At the inner end of each detachable outer wing panel, a rib closes the thin plastic skins and passes the panel's twist to the next wing section, whose face stands 0.6 mm away. Measured aft from the leading edge and up from the chord plane of the 520 mm section, it meets a 49.8 mm spar tube at 157 and 15 mm, a 21.8 mm locating pin at 346 and 11 mm, a 16 mm round cable plug at 260 and 21 mm, and a latch 22 mm wide that sinks 12 mm into the upper skin at 184 mm. A 2 mm hinge wire is drawn out through the rib at 424 and 10 mm, and its bent end, 10 mm long and pointing forward, must lie below the rib's face; the skins are 0.8 mm thick, the twist is about 30 N m, and 80 ribs are needed a year.

Spar and pin take the twist as a pair of forces 189 mm apart: 30 N m / 0.189 m = about 160 N. On the pin's hole that is 160 / (22 x 6) = 1.2 MPa, so 6 mm birch plywood is ample. It also gives the bonded tubes and the plug a firm seat. The profile and the wire's slot are laser-cut, and the rib is varnished.

The outline lies 1 mm inside the section, for the skin and its glue, and stops 12 mm short of the trailing edge, where the skins close on each other. The holes for spar, pin and plug are 0.2 mm over size for bonding.

The latch gets a notch 22.2 mm wide from above. The wire's end lies in a slot 15 x 2.6 mm, and the neighbouring wing section shuts it in, so the wire needs no fastener. Two round holes, 46 and 20 mm, take weight out of the nose and the tail.

CAD program (FreeCAD, mm):

```python
"""Root rib, in the chord frame: x runs aft from the section's trailing edge, so the leading edge is at x = -520; z runs up from the chord plane, and y = 0 is the middle of the rib's thickness."""

import math
import FreeCAD as App
import Part
from FreeCAD import Vector

SKIN = 0.8
BOND, PLAY = 0.1, 0.2  # glue line; play of a bonded seat or slot
FILL = 0.19
THICK_PLY = 6
WING_TOP = ((0.025, 0.038, 39), (0.12, 0.088, 18), (0.35, 0.1235, 0), (0.7, 15))
WING_BOTTOM = ((0.03, 0.026, 19), (0.2, 2.75))
EDGE = 1  # half the trailing edge's thickness
CHORD = 520
INCIDENCE = WING_BOTTOM[-1][1]
WING_EDGE_X, WING_Z = 325, 642  # trailing edge; the flat underside
JOINT_Y, JOINT_GAP, TIP_Y = 1020, 0.6, 2560
OUTER_Y, OUTER_CHORD, OUTER_EDGE = (JOINT_Y + JOINT_GAP, TIP_Y), (CHORD, 398), (0, -57)
MAIN_SPAR, REAR_SPAR = (-37, 675), (152, 662)  # x, z on the aircraft, as for the loom and the latch below; in_wing takes them into the chord frame
OUTER_TUBE = (50 - PLAY, 1.4)
PIN_TUBE = (22 - PLAY, 0.9)
LOOM_X = 66
LOOM_Z = 676
PLUG_D = 16
LATCH_X = -8
LATCH_DEPTH = 12
LATCH_NECK = 22
ROOT_RIB_Y = JOINT_Y + JOINT_GAP + THICK_PLY / 2
WIRE_D = 2
WIRE_LEG = 10
AILERON_CHORD = 95


def sin(degrees):
    return math.sin(math.radians(degrees))


def cos(degrees):
    return math.cos(math.radians(degrees))


def tan(degrees):
    return math.tan(math.radians(degrees))


WING = App.Placement(Vector(WING_EDGE_X, 0, WING_Z + EDGE * cos(INCIDENCE)), App.Rotation(Vector(0, 1, 0), INCIDENCE))


def in_wing(x, y, z):
    return WING.inverse().multVec(Vector(x, y, z))


def crossing(p, a, q, b):
    """Where the line from p along a meets the line from q along b, in XY."""
    return p + a * ((q - p).cross(b).z / a.cross(b).z)


def curve(points):
    """A straight line through two points, or a conic from three."""
    if len(points) == 2:
        return Part.LineSegment(*points).toShape()
    conic = Part.BezierCurve()
    conic.setPoles(list(points))
    return conic.toShape()


def along(spans, steps=24):
    """Points on a chain of lines and conics."""
    out = []
    for span in spans:
        p, corner, q = span if len(span) == 3 else (span[0], (span[0] + span[1]) * 0.5, span[1])
        out += [p * (1 - t) ** 2 + corner * (2 * t * (1 - t)) + q * t**2 for t in (k / steps for k in range(steps))]
    return [*out, spans[-1][-1]]


def between(table, x):
    """y at x, from points (x, y) in rising order."""
    k = min(max(sum(p[0] <= x for p in table), 1), len(table) - 1)
    (x0, y0), (x1, y1) = table[k - 1], table[k]
    return y0 + (y1 - y0) * (x - x0) / (x1 - x0)


def chord_at(y):
    return between(list(zip(OUTER_Y, OUTER_CHORD)), y)


def edge_at(y):
    return between(list(zip(OUTER_Y, OUTER_EDGE)), y)


def arch(foil, chord, inset=0.0, aft=0.0):
    """One side of a section, from the nose to aft ahead of the trailing edge (x = 0), as conics and a straight flank."""
    *nose, (start, flank) = foil
    knots = [(-chord, 0, 90), *((chord * (s - 1), chord * h, slope) for s, h, slope in nose)]
    knots.append((chord * (start - 1), EDGE + chord * (1 - start) * tan(flank), -flank))
    ways = [Vector(cos(slope), sin(slope), 0) for _, _, slope in knots]
    points = [Vector(x + inset * way.y, z - inset * way.x, 0) for (x, z, _), way in zip(knots, ways)]
    spans = [(p, crossing(p, a, q, b), q) for p, a, q, b in zip(points, ways, points[1:], ways[1:])]
    return [*spans, (points[-1], Vector(-aft, EDGE + aft * tan(flank) - inset / ways[-1].x, 0))]


def height(face, x):
    """z of the centre wing's upper (face 1) or lower (face -1) surface."""
    spans = arch(WING_TOP if face > 0 else WING_BOTTOM, CHORD)
    return face * between([(p.x, p.y) for p in along(spans)], x)


def section(y, inset, aft):
    """A closed section of the outer wing, in the plane of the rib's low face."""
    top, bottom = (
        [[Vector(p.x + edge_at(y), -THICK_PLY / 2, face * p.y) for p in span] for span in arch(foil, chord_at(y), inset, aft)]
        for foil, face in ((WING_TOP, 1), (WING_BOTTOM, -1))
    )
    spans = [*top, (top[-1][-1], bottom[-1][-1]), *(span[::-1] for span in bottom[::-1])]
    return Part.Face(Part.Wire([curve(span) for span in spans]))


def hinge_height():
    """The radius of a control surface's nose, which touches both flanks."""
    wedge = WING_TOP[-1][1] + WING_BOTTOM[-1][1]
    return (AILERON_CHORD + 2 * EDGE / tan(wedge)) * tan(wedge / 2)


def on_hinge(y):
    """Where the aileron hinge's axis passes y."""
    angle = WING_BOTTOM[-1][1]
    edge = Vector(OUTER_EDGE[1] - OUTER_EDGE[0], OUTER_Y[1] - OUTER_Y[0], 0).normalize()
    normal = Vector(cos(angle), 0, sin(angle)).cross(edge).normalize()
    origin = Vector(edge_at(y), y, -EDGE) - edge.cross(normal) * AILERON_CHORD + normal * hinge_height()
    return origin + edge * ((y - origin.y) / edge.y)


def wing_latch():
    """x, z on the crest at the joint, in the chord frame."""
    x = in_wing(LATCH_X, 0, WING_Z + 80).x
    return x, height(1, x) + BOND


def wing_hole(x, z, diameter):
    at = in_wing(x, 0, z)
    return at.x, at.z, diameter


def lightening(x, margin=10):
    """A round hole halfway between the skins."""
    top, bottom = height(1, x), height(-1, x)
    return x, (top + bottom) / 2, 2 * round((top - bottom) / 2 - margin)


def joint_rib_holes(main, rear):
    holes = [wing_hole(*MAIN_SPAR, main + PLAY), wing_hole(*REAR_SPAR, rear + PLAY), wing_hole(LOOM_X, LOOM_Z, PLUG_D + PLAY)]
    return holes + [lightening(x, 12) for x in (-446, -135)]


def wire_slot():
    """x, z, length and width of the root rib's slot, in which the hinge wire's leg lies, shut in by the centre wing."""
    wire = on_hinge(ROOT_RIB_Y)
    return wire.x - WIRE_LEG / 2, wire.z, WIRE_LEG + 5, WIRE_D + 0.6


def slot_cutter(x, z, length, width):
    """A round-ended slot along x, through the rib."""
    r = width / 2
    h = length / 2 - r
    y = -THICK_PLY
    a, b = Vector(x - h, y, z + r), Vector(x + h, y, z + r)
    c, d = Vector(x + h, y, z - r), Vector(x - h, y, z - r)
    outline = Part.Wire([
        Part.LineSegment(a, b).toShape(),
        Part.Arc(b, Vector(x + h + r, y, z), c).toShape(),
        Part.LineSegment(c, d).toShape(),
        Part.Arc(d, Vector(x - h - r, y, z), a).toShape(),
    ])
    return Part.Face(outline).extrude(Vector(0, 2 * THICK_PLY, 0))


# Flat, about y = 0; its outline is that of its narrower face
rib = section(ROOT_RIB_Y + THICK_PLY / 2, SKIN + FILL, 12).extrude(Vector(0, THICK_PLY, 0))

cutters = [
    Part.makeCylinder(d / 2, 2 * THICK_PLY, Vector(x, -THICK_PLY, z), Vector(0, 1, 0))
    for x, z, d in joint_rib_holes(OUTER_TUBE[0], PIN_TUBE[0])
]

x, z = wing_latch()
neck, depth = LATCH_NECK + 2 * BOND, LATCH_DEPTH + BOND
cutters.append(Part.makeBox(neck, 2 * THICK_PLY, 2 * depth, Vector(x - neck / 2, -THICK_PLY, z - depth)))

cutters.append(slot_cutter(*wire_slot()))

result = rib.cut(cutters)
Part.show(result)
```
